This is the drive wheel of a warehouse robot, without its tyre: 3,000 a year.

The axle has a 12 mm seat, which begins at a hardened washer of 18 mm diameter; call that washer's face zero. The axle ends at 19.3 mm, with an M5 thread in its end, whose screw has a washer of 15 mm diameter, 2 mm thick. A 4 mm key stands 1.5 mm above the seat, with 12 mm of straight length. The wheel's middle plane lies at 11.8 mm, and the body's side at 30.8 mm, which nothing may pass. On the motor's side, screw heads reach to -8 mm, and a seal collar of 34 mm diameter to -3.2 mm.

A soft tyre, 130 mm outside and about 30 mm wide, is moulded on. It needs 5 mm of thickness under its tread and must not creep. The wheel carries up to 340 N and 6 N m. It shows on the robot's side, and must come off in service.

A die casting in A380 gives rim, dish, ribs and grips for the tyre in one shot. The hub is then faced and bored, the keyway broached, the puller's holes tapped and the visible face polished.

The rim is 34 mm wide and crowned from 114 to 115.2 mm, which is also its draft to both sides of the parting line. Twelve keys, 12 x 16 mm and 1.2 mm high, stop the tyre from creeping and leave it at least 5.9 mm.

The hub is 19.8 mm long, so a screw's washer pulls on the hub and not on the axle's end, 0.5 mm lower. At 6 N m the key presses with 1,000 N on 12 x 1.5 mm, or 56 MPa; the alloy yields at about 160.

The face is dished by 12 mm, so the screw's head stays inside the rim. Six thin ribs stiffen the back of the dish. Three holes on a 44 mm circle are tapped M6 for a puller. Plain ones would give its screws no hold, as no nut can be held behind a mounted wheel. They are cast 4.4 mm wide in front and 5 mm behind, then drilled 5 mm and tapped from the front, so the thread is full through the web's 3.5 mm; cast 5.6 mm wide behind, it would keep only 0.2 of its 0.5 mm depth there.

The model, in FreeCAD:

```python
"""Wheel. z = 0 is its middle plane, 11.8 mm outward of the hardened washer's face, and z points away from the motor.

Names that end in _X, _X0 or _X1 are distances from the robot's middle plane.
"""

import math
import FreeCAD as App
import Part
from FreeCAD import Vector

WHEEL_X = 221
WHEEL_W = 34
RIM_D, RIM_CROWN, RIM_T, WEB_T = 114, 0.6, 3, 3.5
DISH_D, DISH_DEEP, BOSS_TOP_D, BOSS_H = 60, 12, 26, 3
HUB_D, SEAT_L, WHEEL_RIBS = 22, 21, 6
TYRE_KEYS, TYRE_KEY, TYRE_KEY_DRAFT = 12, (12, 16, 1.2), 2  # wide, long, high: cast on the rim, they lock the tyre to it
SUPPORT_WASHER = (12, 18, 1.2)  # DIN 988 S, hardened: it spreads the wheel screw's pull from the axle's shoulder over the hub
PULLER_PCD = 44
SEAT_D = 12
KEY_B = 4
KEYWAY_TO = 7.8
HUB_X1 = WHEEL_X + WHEEL_W / 2 - DISH_DEEP + BOSS_H
SHOULDER_X = HUB_X1 - SEAT_L
HUB_X0 = SHOULDER_X + SUPPORT_WASHER[2]
LEAD_IN = 0.5


def half_section(points, blends=(), radius=0):
    """Half the section of a round piece, from (radius, z), with the corners in blends rounded."""
    corners = [Vector(x, 0, z) for x, z in points]
    paths = []
    for i, corner in enumerate(corners):
        if points[i] in blends:
            a = (corners[i - 1] - corner).normalize()
            b = (corners[(i + 1) % len(corners)] - corner).normalize()
            half = a.getAngle(b) / 2
            reach = radius / math.tan(half)
            middle = (a + b).normalize() * (radius / math.sin(half) - radius)
            paths.append([corner + a * reach, corner + middle, corner + b * reach])
        else:
            paths.append([corner])
    edges = []
    for i, path in enumerate(paths):
        edges.append(Part.LineSegment(paths[i - 1][-1], path[0]).toShape())
        if len(path) == 3:
            edges.append(Part.Arc(*path).toShape())
    return Part.Face(Part.Wire(edges))


def revolved(face):
    return face.revolve(Vector(0, 0, 0), Vector(0, 0, 1), 360)


def polar(shape, count, start=0):
    """Copies of a shape, evenly spaced round the z axis."""
    return [shape.rotated(Vector(0, 0, 0), Vector(0, 0, 1), start + i * 360 / count) for i in range(count)]


def rectangle(x0, x1, wide, z, grow=0):
    """A rectangle at height z, grown on every side."""
    x0, x1, y = x0 - grow, x1 + grow, wide / 2 + grow
    return Part.makePolygon([Vector(x0, -y, z), Vector(x1, -y, z), Vector(x1, y, z), Vector(x0, y, z), Vector(x0, -y, z)])


def rim_radius(z):
    """The rim is crowned, which is its draft."""
    return RIM_D / 2 + RIM_CROWN * (1 - abs(z) / (WHEEL_W / 2))


def wheel_face():
    """The wheel's skin, from the rim's back edge over the dish to the hub's face."""
    z, floor = WHEEL_W / 2, WHEEL_W / 2 - DISH_DEEP
    return [(RIM_D / 2, -z), (rim_radius(0), 0), (RIM_D / 2, z), (RIM_D / 2 - RIM_T - 1, z), (DISH_D / 2, floor), (BOSS_TOP_D / 2 + 2, floor), (BOSS_TOP_D / 2, floor + BOSS_H)]


def tyre_keys():
    wide, long, high = TYRE_KEY
    x1 = rim_radius(0) + high
    x0 = x1 - (RIM_T + high - 0.5)
    draft = long / 2 * math.tan(math.radians(TYRE_KEY_DRAFT))
    key = Part.makeLoft([
        rectangle(x0, x1, wide, -long / 2, -draft),
        rectangle(x0, x1, wide, 0),
        rectangle(x0, x1, wide, long / 2, -draft),
    ], True, True)
    return polar(key, TYRE_KEYS)


def wheel_casting(bore):
    """The wheel round a hole of the profile bore, which runs from the hub's face to its back."""
    z, under = WHEEL_W / 2, WHEEL_W / 2 - DISH_DEEP - WEB_T
    rim = RIM_D / 2 - RIM_T
    corner = (rim - 0.8, z - WEB_T - 0.5)
    back = [(HUB_D / 2, bore[-1][1]), (HUB_D / 2 + 0.8, under), (DISH_D / 2 + 0.8, under), corner, (rim, -z)]
    blends = wheel_face()[3:] + back[1:4]
    body = revolved(half_section(wheel_face() + bore + back, blends, 1.2))

    x0, x1 = HUB_D / 2 - 0.5, rim + 0.5
    draft = (z + 6) * math.tan(math.radians(2))
    rib = Part.makeLoft([rectangle(x0, x1, 1.8, -6), rectangle(x0, x1, 1.8, z, draft)], True, True)
    room = revolved(half_section([(0, -z), (rim + 1, -z), (rim + 1, z - 2), (DISH_D / 2, under + 1.5), (0, under + 1.5)]))
    ribs = [r.common(room) for r in polar(rib, WHEEL_RIBS, 30)]

    return body.multiFuse(ribs + tyre_keys()).removeSplitter()


r, front, back = SEAT_D / 2, HUB_X1 - WHEEL_X, HUB_X0 - WHEEL_X
wheel = wheel_casting([(r, front), (r, back + LEAD_IN), (r + LEAD_IN, back)])
keyway = Part.makeBox(KEYWAY_TO, KEY_B, WHEEL_W, Vector(0, -KEY_B / 2, -WHEEL_W / 2))
hole = Part.makeCylinder(6 / 2, WHEEL_W, Vector(PULLER_PCD / 2, 0, -WHEEL_W / 2))  # M6 for the puller, drawn at the thread's full width
wheel = wheel.cut([keyway] + polar(hole, 3))

result = wheel
Part.show(result)
```
